The electromagnet of a toy crane has a core of two equal rods, lying side by side and touching. Design the rod; at two per toy that makes 40,000 a year.

- The coil is wound straight onto the pair and is 43.5 mm long, centred on the rods' middle.
- A strap 2 mm wide binds the pair at each end of the coil and keeps the wire from spreading.
- Both ends of the core must stand clear of the straps, since they pick up the load.

The coil gives about 200 ampere-turns when warm. The core has to hold 5 g of steel clips, or 0.05 N, and drop them when the current stops. The magnet hangs from two thin wires on a light arm, so the pair should weigh no more than 4 g. Children handle it with bare hands, indoors.

Dropping the clips matters as much as lifting them, so the rod is mild steel, which keeps little magnetism once the current stops. A hardened steel would hold on to them.

Coil and straps take 43.5 + 2 x 2 = 47.5 mm. At 60 mm long, the rod stands out 6.25 mm beyond each strap, enough for clips to reach it.

The diameter is 2 mm. Two rods weigh 2 x 3.14 x 60 x 0.00785 = 3.0 g, inside the 4 g allowed. Whether the pull is enough across rust, paint or a bent clip has to be tested.

It is cut from drawn rod, with no other shaping. A 0.3 mm chamfer at both ends takes off the burr, which would otherwise scratch fingers. Nickel plating keeps damp hands from rusting it.

The part in FreeCAD (millimetres):

```python
"""Core rod."""

import FreeCAD as App
import Part
from FreeCAD import Vector

ROD_CHAMFER = 0.3
CORE_D, CORE_L = 2, 60
d = CORE_D
length = CORE_L

rod = Part.makeCylinder(d / 2, length, Vector(0, 0, -length / 2))
rim_edges = [e for e in rod.Edges if isinstance(e.Curve, Part.Circle)]
rod = rod.makeChamfer(ROD_CHAMFER, rim_edges)

result = rod
Part.show(result)
```
